- Reaches from a slide in the cabinet through the upright to the arm that carries a load port's door.
- Datum: the slide plate's top, on its centreline, at its rear edge. The plate runs 90 mm forward from there.
- Door arm: its upright face stands 158 mm behind the datum. It brings two M8 screws at 16.5 and 33.5 mm height, and two 5 mm dowels, 7 mm proud, at 6 and 44 mm height.
- Air cylinder: its bracket bolts on 91 mm forward. The rod runs 78 mm above the slide plate, pushes with 63 N and pulls with 118 N.
- The door weighs about 70 N (estimate) and must keep a 2 mm gap all round.
- Room: a slot 24 mm wide in the upright. A window in the lift plate ends 60 mm above the slide plate, and a cable and a tube pass on top of the beam.
- Two inductive sensors look at the beam's left side and switch at its upper and lower edges.
- 300 a year.

The slot allows little width but plenty of height, so the beam is a plain upright bar, 20 × 50 × 249 mm, milled from 6061. It has 2 mm of air on each side in the slot and leaves 10 mm above it for the lines.

Height is what keeps the door's gap even. With 158 mm overhanging, the end sinks by 70 × 158³ / (3 × 69,000 × 208,000) = 0.006 mm.

Three M6 screws come up through the slide plate. The rear end takes the arm: two M8 threads in the middle, a dowel hole below and a slot above that points at it. So the door can come off for service and return to its place. Two M5 threads in the front end hold the cylinder's bracket.

The flanks stay flat, with square edges for the sensors to find. Single M3 threads in the left side and the top take clamps for the lines.

CAD program (build123d, mm):

```python
"""Arm beam. The origin lies 82 mm behind the brief's datum and 31 mm above it; y points to the rear, z up."""

import math
from itertools import product as every
from typing import NamedTuple
from build123d import *

UP, DOWN, FRONT, REAR, LEFT, RIGHT = (Vector(v) for v in ((0, 0, 1), (0, 0, -1), (0, -1, 0), (0, 1, 0), (-1, 0, 0), (1, 0, 0)))
ZERO = Vector(0, 0, 0)
HIGH = (Align.CENTER, Align.CENTER, Align.MAX)
CUT = Mode.SUBTRACT
PITCH = {2.5: 0.45, 3: 0.5, 4: 0.7, 5: 0.8, 6: 1, 8: 1.25, 12: 1.75}
CLEAR = {2.5: 2.9, 3: 3.4, 4: 4.5, 5: 5.5, 6: 6.6, 8: 9}
COUNTERBORE = {3: 6.5, 4: 8, 5: 10, 6: 11, 8: 15}
FLAT_HEAD = 2.24  # ISO 10642: head diameter over thread diameter


def both(half, middle=0):
    return (middle - half, middle + half)


def row(pitch, count, middle=0):
    return tuple(middle + pitch * (k - (count - 1) / 2) for k in range(count))


def spots(x, y, z):
    """Every point that these coordinates give; each is one number or several."""
    return [Vector(p) for p in every(*[v if isinstance(v, tuple) else (v,) for v in (x, y, z)])]


def on(points, way=UP, along=None, at=ZERO):
    """A place at each point, with its z along way and its x along along; at is the datum of the points."""
    along = along or (REAR if abs(way.X) > 0.99 else RIGHT - way * way.X)
    return [Plane(at + p, x_dir=along, z_dir=way).location for p in points]


def bore(points, way, d, depth, at=ZERO):
    """Holes into a face that looks along way."""
    with Locations(*on(points, way, at=at)):
        Cylinder(d / 2, depth, align=HIGH, mode=CUT)


def blind_thread(points, way, m, depth, at=ZERO):
    """Tapped holes, drilled three pitches deeper than their thread."""
    bore(points, way, m, depth, at)
    bore(points, way, round(m - PITCH[m], 1), depth + 3 * PITCH[m], at)


class Screws(NamedTuple):
    """A pattern of screws. The points lie in the joint face, way points to the heads, grip is what they clamp, sink the counterbore."""

    kind: str
    m: float
    length: float
    points: list
    way: Vector
    grip: float
    sink: float = 0

    def heads(self, sunk=0):
        return [p + self.way * (self.grip - sunk) for p in self.points]

    def clear(self, at=ZERO):
        bore(self.heads(), self.way, CLEAR[self.m], self.grip, at)
        if self.sink:
            bore(self.heads(), self.way, COUNTERBORE[self.m], self.sink, at)
        if self.kind == "Flat":
            with Locations(*on(self.heads(), self.way, at=at)):
                Cone(self.m / 2, FLAT_HEAD * self.m / 2, (FLAT_HEAD - 1) * self.m / 2, align=HIGH, mode=CUT)

    def tap(self, at=ZERO, through=0):
        if through:
            bore(self.points, self.way, self.m, through, at)
        else:
            blind_thread(self.points, self.way, self.m, math.ceil(2 * (self.length - self.grip + self.sink + 1.5 * PITCH[self.m])) / 2, at)


class Guide(NamedTuple):
    """Catalogue sizes of a profile rail and its carriage."""

    rail_w: float
    rail_h: float
    waist: float
    pitch: float
    m: float
    sink: float
    height: float
    gap: float
    width: float
    length: float
    block: float
    holes_along: float
    holes_across: float
    deep: float

    def holes(self, centres, along, across):
        return [c + along * a + across * b for c in centres for a in both(self.holes_along / 2) for b in both(self.holes_across / 2)]


MINI_15 = Guide(15, 10, 12.6, 40, 3, 4.5, 16, 4, 32, 42.1, 26.7, 20, 25, 4)
RAIL_15 = Guide(15, 15, 11, 60, 4, 5.3, 28, 4.3, 34, 61.4, 39.4, 26, 26, 5)
TUBE_D = 4
DOWEL_D = 5
DOWEL_L = 14
DOWEL_DEEP = DOWEL_L / 2 + 1
DOWEL_SLIDE, DOWEL_SLOT_PLAY = 1.5, 0.02  # the second pin of a pair stands in a slot, with this room along and across it
RETRACT_STROKE = 50
PLATE_T = 12
FACE = -2  # the upright's front
RIM_T = 4
DOOR_BACK = RIM_T + PLATE_T
BAR_H = 30
SLED = Vector(0, FACE - BAR_H - RAIL_15.height, 695)  # middle of the lift plate's back, door up
SHELF_TOP = -55
SLIDE_T = 8
SLIDE_UNDER = SHELF_TOP + MINI_15.height
RAM_L = 97
RAM_NOSE = 6
RAM_SPARE = 5  # stroke left over at each end, so that the bumpers stop the slide and set the door flush
RAM_TIP = RAM_L + RAM_NOSE + RAM_SPARE + RETRACT_STROKE
ROD_END = -PLATE_T - RAM_TIP
ROD_BRACKET_T = 8
SPOOL_FLANGE = 3
BEAM_W, BEAM_H, BEAM_UNDER, BEAM_END = 20, 50, SLIDE_UNDER + SLIDE_T, DOOR_BACK - SLED.Y
BEAM_Z, BEAM_TOP, BEAM_NOSE = BEAM_UNDER + BEAM_H / 2, BEAM_UNDER + BEAM_H, ROD_END - SPOOL_FLANGE
BEAM_SCREWS = Screws("Cap", 6, 20, spots(0, row(27, 3, -118), BEAM_UNDER), DOWN, SLIDE_T)
ROD_BRACKET_SCREWS = Screws("Cap", 5, 16, spots(0, BEAM_NOSE, (BEAM_Z, BEAM_Z + 16)), FRONT, ROD_BRACKET_T)
ARM = SLED + Vector(0, BEAM_END, BEAM_Z)
ARM_T = 20
ARM_FOOT_SCREWS = Screws("Cap", 8, 25, spots(0, 0, both(8.5)), REAR, ARM_T, 8.5)
ARM_FOOT_DOWELS = spots(0, 0, both(19))
DOOR_CABLE = ("9x0.14 robot cable", 5.2)
RETRACT_CABLE = ("3x0.14 chain cable", 4)
TUBE = ("PU hose 4x2.5", TUBE_D)
CHAIN_R = 50
CHAIN_LINK = 25
CHAIN_FOOT = 9.5
CLAMP_WEB = 1.6


class SplitClamp(NamedTuple):
    """Two like halves that grip lines side by side. lanes are the middles of the grooves, holes those of the screws."""

    name: str
    length: float
    height: float
    lanes: tuple
    grooves: tuple
    holes: tuple
    screw_l: float


class Clamp(NamedTuple):
    """A split clamp on a face that looks along way, with its lanes along side."""

    halves: SplitClamp
    at: Vector
    way: Vector
    side: Vector

    @property
    def screws(self):
        return Screws("Cap", 3, self.halves.screw_l, [self.at + self.side * s for s in self.halves.holes], self.way, 2 * self.halves.height)


class Chain(NamedTuple):
    """The drag chain of a joint, from the frame to a body. start is the fixed end's pin; out points from the moving run to the fixed one,
    back from the bend to both ends. straight is the fixed run as drawn, count the links with both ends; width is its inside, lines are what lies side by side in it."""

    joint: str
    body: str
    start: Vector
    out: Vector
    back: Vector
    straight: float
    count: int
    width: float
    lines: tuple

    @property
    def holes(self):
        return both(self.width / 2 - 4.5)

    def clamp(self, name):
        grooves = tuple(round(d) for _, d in self.lines)
        lanes = tuple((sum(grooves[:n]) - sum(grooves[n + 1:])) / 2 + web for n, web in enumerate(row(CLAMP_WEB, len(grooves))))
        return SplitClamp(name, self.width + 12, CHAIN_FOOT, lanes, grooves, both(self.width / 2 + 2.5), 25)

    @property
    def side(self):
        return self.out.cross(self.back)

    @property
    def names(self):
        return [f"{self.joint} chain link {n}" for n in range(1, self.count - 1)]

    def pins(self, travel=0):
        """The pins from the fixed end on, with the joint at travel; the bend rolls half as far."""
        y, z, pins = CHAIN_R, self.straight - travel / 2, []
        middle = self.start - self.out * y - self.back * z
        for _ in range(self.count + 1):
            pins.append(middle + self.out * y + self.back * z)
            if y == -CHAIN_R or z >= CHAIN_LINK:
                z -= math.copysign(CHAIN_LINK, y)
            else:
                reach = math.hypot(y, z)
                angle = math.atan2(z, y) - math.acos((reach**2 + CHAIN_R**2 - CHAIN_LINK**2) / (2 * reach * CHAIN_R))
                y, z = (CHAIN_R * math.cos(angle), CHAIN_R * math.sin(angle)) if angle > -math.pi else (-CHAIN_R, z + math.sqrt(CHAIN_LINK**2 - (y + CHAIN_R) ** 2))
        return pins

    def places(self):
        pins = self.pins()
        return [on([pin], ahead - pin, self.side)[0] for pin, ahead in zip(pins, pins[1:])]

    def bends(self, travel=0):
        pins = self.pins(travel)
        return {name: round((pin - back).get_angle(ahead - pin), 4) for name, back, pin, ahead in zip(self.names, pins, pins[1:], pins[2:])}

    def rolled(self, travel):
        """The joint at this travel, and the links' hinges with it; the first link follows by itself."""
        roll = travel
        for _ in range(3):  # the links are chords of the bend, so the end runs a little unevenly
            roll += travel - (self.pins(roll)[-1] - self.pins()[-1]).dot(self.back)
        drawn, bends = self.bends(), self.bends(roll)
        return {self.joint: travel} | {name: round(bends[name] - drawn[name], 4) for name in self.names[1:]}


CHAIN_X, CHAIN_TOP = -160, 425
LIFT_CHAIN = Chain("lift", "lift", Vector(CHAIN_X, FACE - CHAIN_FOOT, CHAIN_TOP), REAR, UP, 59, 17, 30, (TUBE, TUBE, RETRACT_CABLE, TUBE, DOOR_CABLE))
LINE_CLAMP = LIFT_CHAIN.clamp("Line clamp")
TWIN_CLAMP = SplitClamp("Twin clamp", BEAM_W, 5, both(5.9), LINE_CLAMP.grooves[:2:-1], (0,), 16)
BEAM_CLAMPS = [Clamp(TWIN_CLAMP, SLED + Vector(-BEAM_W / 2, -80, BEAM_TOP - 5), LEFT, UP), Clamp(TWIN_CLAMP, SLED + Vector(0, 10, BEAM_TOP), UP, RIGHT)]


def block(x, y, z, mode=Mode.ADD):
    with Locations((sum(x) / 2, sum(y) / 2, sum(z) / 2)):
        Box(abs(x[1] - x[0]), abs(y[1] - y[0]), abs(z[1] - z[0]), mode=mode)


def hole_and_slot(pins, way, d, depth, at=ZERO):
    """Seats for two dowels in a face that looks along way: a hole, and a slot that points at it."""
    bore(pins[:1], way, d, depth, at)
    with BuildSketch(Plane(at + pins[1], x_dir=pins[1] - pins[0], z_dir=way)) as slot:
        SlotCenterToCenter(DOWEL_SLIDE, d + DOWEL_SLOT_PLAY)
    extrude(slot.sketch, amount=-depth, mode=CUT)


with BuildPart() as beam:
    block(both(BEAM_W / 2), (BEAM_NOSE, BEAM_END), (BEAM_UNDER, BEAM_TOP))
    BEAM_SCREWS.tap()
    ROD_BRACKET_SCREWS.tap()
    ARM_FOOT_SCREWS.tap(ARM - SLED)
    hole_and_slot(ARM_FOOT_DOWELS, REAR, DOWEL_D, DOWEL_DEEP, ARM - SLED)
    for clamp in BEAM_CLAMPS:
        clamp.screws.tap(-SLED)

result = beam.part
```
